This panel closes the rear of an earthed steel power-supply case, letting 3.8 l/s of cooling air in and a card edge out; 30,000 are needed a year. Measured from the case's centreline, its underside and its rear end, the side walls' inner faces stand at ±52.2 mm and step in by 1.0 mm above 29 mm height, the floor's top is at 0.8 mm and the cover's inside at 41.0 mm. M3 screws come through the walls 20.9 mm up and through the cover at ±35 mm, all 7 mm ahead of the rear end; the card is 65 mm wide and 1.6 mm thick, centred 8.5 mm to the right, seen from the case's front, and 5.8 mm up, and no air opening may be wider than 5 mm.

Air and screws set the shape: an open panel with something for the screws to bite on three sides. I stamp it from 0.8 mm galvanised steel in a progressive die.

Eighty square vents of 4.7 mm at 5.8 mm pitch open about 1,750 mm², so 3.8 l/s enters at only 2.2 m/s. Webs of 1.1 mm remain, and neighbouring vents are punched at different stations to keep the die's own webs sound. The card passes a slot of 67.4 x 4.0 mm, 1.2 mm clear all round.

A flange 12 mm deep runs under the cover, and an ear 14 mm high lies along each wall with 0.1 mm of play. The ears end at 27.9 mm height, below the step in the walls. Thin sheet holds too little thread, so each screw gets a drawn collar 1 mm long, tapped M3.

The part in CadQuery (millimetres):

```python
"""Rear grille. The origin lies on the case's centreline and underside at its front end; y runs back to the rear end at y = L."""

import cadquery as cq

T, R = 0.8, 0.7  # sheet, inside bend radius
FAN = 40
FAN_PLAY = 0.1
PLAY = 0.2
GAP = 0.4
W, H = 106, FAN + 2 * (FAN_PLAY + T)  # the fan fills the height; the case passes the 42 inside a 1U server
L = 254  # 265 with the card edge
SIDE, ROOF, MID = W / 2 - T, H - T, H / 2  # inside of the walls and of the cover, half the case's height, where the wall screws sit
GRILLE_FLANGE, GRILLE_EAR, GRILLE_PLAY = 12, 14, 0.1
GRILLE_Y = L - 7
REAR_SCREWS = [(x, GRILLE_Y) for x in (-35, 35)]
COLLAR = 1
VENT, VENT_PITCH, VENTS, VENT_Z = 4.7, 5.8, (16, 5), 22.9
BOARD_Z = 5
BOARD_T = 1.6
EDGE_X = 8.5
EDGE_W = 65
EDGE_PLAY = 1.2  # round the card edge, where it passes the grille


def rounded(width, height):
    """A rectangular opening with rounded corners."""
    return cq.Sketch().rect(width, height).vertices().fillet(0.5).reset()


edge, top, ear = SIDE - R - T - GAP, ROOF - R - T - GAP, SIDE - GRILLE_PLAY - T / 2
outside, inside = ear + T / 2, ear - T / 2  # faces of the ears
front = L - GRILLE_FLANGE

plate = cq.Workplane("XY", origin=(0, L - T, T + PLAY)).box(
    2 * edge, T, top - T - PLAY, centered=(True, False, False)
)

ears = (
    cq.Workplane("XY", origin=(0, 0, MID - GRILLE_EAR / 2))
    .polyline([
        (-outside, front), (-outside, L), (outside, L), (outside, front),
        (inside, front), (inside, L - T), (-inside, L - T), (-inside, front),
    ])
    .close()
    .extrude(GRILLE_EAR)
    .edges("|Z").edges(">>Y[-2]").fillet(R)
    .edges("|Z").edges(">Y").fillet(R + T)
)

flange = (
    cq.Workplane("YZ", origin=(-edge, 0, 0))
    .polyline([
        (L, top), (L, ROOF), (front, ROOF),
        (front, ROOF - T), (L - T, ROOF - T), (L - T, top),
    ])
    .close()
    .extrude(2 * edge)
    .edges("|X").edges(">>Y[-2]").edges(">Z").fillet(R)
    .edges("|X").edges(">Y").edges(">Z").fillet(R + T)
)

vents = (
    cq.Workplane("XZ", origin=(0, L, VENT_Z))
    .rarray(VENT_PITCH, VENT_PITCH, *VENTS)
    .placeSketch(rounded(VENT, VENT))
    .extrude(T)
)
slot = (
    cq.Workplane("XZ", origin=(EDGE_X, L, BOARD_Z + BOARD_T / 2))
    .placeSketch(rounded(EDGE_W + 2 * EDGE_PLAY, BOARD_T + 2 * EDGE_PLAY))
    .extrude(T)
)

grille = plate.union(ears).union(flange).cut(vents).cut(slot)

# Extruded holes, tapped M3.
roof_collars = (
    cq.Workplane("XY", origin=(0, 0, ROOF - T))
    .pushPoints(REAR_SCREWS)
    .circle((3 + T) / 2)
    .extrude(-COLLAR)
)
roof_holes = (
    cq.Workplane("XY", origin=(0, 0, ROOF))
    .pushPoints(REAR_SCREWS)
    .circle(1.5)
    .extrude(-2 * COLLAR)
)
grille = grille.union(roof_collars)
for side in (-1, 1):
    grille = grille.union(
        cq.Workplane("YZ", origin=(side * inside, GRILLE_Y, MID))
        .circle((3 + T) / 2)
        .extrude(-side * COLLAR)
    )
wall_holes = cq.Workplane("YZ", origin=(-W / 2, GRILLE_Y, MID)).circle(1.5).extrude(W)

result = grille.cut(roof_holes).cut(wall_holes)
```
